- The two rails of a lifting mast stage need joining near their feet, without blocking the next stage that slides up between them.
- Datum: the mast's centre plane, and the rear faces of the rails.
- The rails' rear faces run from 256 to 312 mm each side of centre.
- The inner stage's foot reaches 266 mm each side and 90 mm behind the datum.
- Lift cylinders, 75 mm in diameter, stand 324 mm each side and 50 mm behind. The tie travels past them.
- Hoses run 132 mm behind the datum.
- Load: about 2 kN, acting 70 mm ahead of the datum, that spreads or squeezes the rails when the raised mast leans sideways.
- One per truck, 200 a year. It is welded in and painted with the stage.

The tie has to go round the inner stage, so it is a U of plate seen from above. It is laser-cut from 10 mm S355 and bent twice.

The tight place is beside the inner stage. From its edge at 266 mm to the cylinder at 286.5 there are 20.5 mm. The leg of the U runs from 270 to 280, with 4 mm inside and 6.5 outside. Its ends butt against the rails' rear faces.

The back of the U lies 105 to 115 mm behind the rails, 15 clear of the inner stage and 17 ahead of the hoses. The bends are 16 mm inside, gentle enough for 10 mm plate.

Height is free, and 90 mm gives the strength. A force of 2 kN acts 180 mm from the back's middle, so 360 Nm on a modulus of 1.5 cm³ makes 240 MPa, which S355 bears.

CAD program (CadQuery, mm):

```python
"""Middle foot tie. The rails' rear faces lie at y = RAIL_BACK, 1090 ahead of the origin; +y points forward, and x = 0 is the mast's centre plane."""

import cadquery as cq

RAIL_Y = 1160
RAIL_H = 140
RAIL_BACK = RAIL_Y - RAIL_H / 2
FOOT_TIE_T = 10
FOOT_TIE_X = 280

inside = (
    cq.Workplane("XY", origin=(0, 975 + FOOT_TIE_T, 0))
    .box(2 * (FOOT_TIE_X - FOOT_TIE_T), RAIL_BACK - 975 - FOOT_TIE_T, 90, centered=(True, False, False))
    .edges("|Z and <Y")
    .fillet(26 - FOOT_TIE_T)
)

result = (
    cq.Workplane("XY", origin=(0, 975, 0))
    .box(2 * FOOT_TIE_X, RAIL_BACK - 975, 90, centered=(True, False, False))
    .edges("|Z and <Y")
    .fillet(26)
    .cut(inside)
)
```
